The valve needs a ring that seals between its body and a polished 80 mm stainless ball. Two go into each valve, one each side, so 6,000 a year.

Measure from the ball's centre along the pipe. The ring sits in a round pocket of 62 mm diameter, whose floor is at 33 mm and whose mouth is at 26.5 mm. The pipe bore behind it is 50 mm. When the body joint is tightened, the two pocket floors come 0.2 mm closer together, and that is all the preload there is for sealing at low pressure. At 16 bar the ball floats against the downstream ring and pushes it with up to 4.5 kN. The ball turns 90 degrees under that load about 30 times a day, in water or mild chemicals up to 80 °C. Low friction matters, because it sets the size of the drive.

PTFE suits the chemicals and the temperature and has the lowest friction of the usual seat plastics. The ring is round and plain, so it is turned from tube, with no mould to pay for.

Outside it fills the pocket, 62 mm across and 6.5 mm deep, so the soft ring is held on its back and rim. Its bore is 52 mm, 1 mm a side outside the pipe's, which keeps its edge out of the stream.

The front is a spherical face of 39.98 mm radius, 0.02 mm tighter than the ball. It touches between radii of 26 and 30 mm, and 4.5 kN over π × (30² − 26²) = 704 mm² gives 6.4 MPa, modest for PTFE that is shut in on three sides. Tightening the joint squeezes each ring by about 0.1 mm. The thinnest place, at the bore, is 2.6 mm.

CAD program (CadQuery, mm):

```python
"""Seat."""

import cadquery as cq

BORE = 50
BALL_R = 40
SEAT_R, SEAT_FRONT, SEAT_BACK = 31, 26.5, 33

seat = (
    cq.Workplane("XY", origin=(0, 0, SEAT_FRONT))
    .circle(SEAT_R)
    .circle(BORE / 2 + 1)
    .extrude(SEAT_BACK - SEAT_FRONT)
    .cut(cq.Workplane("XY").sphere(BALL_R - 0.02))
)

result = seat
```
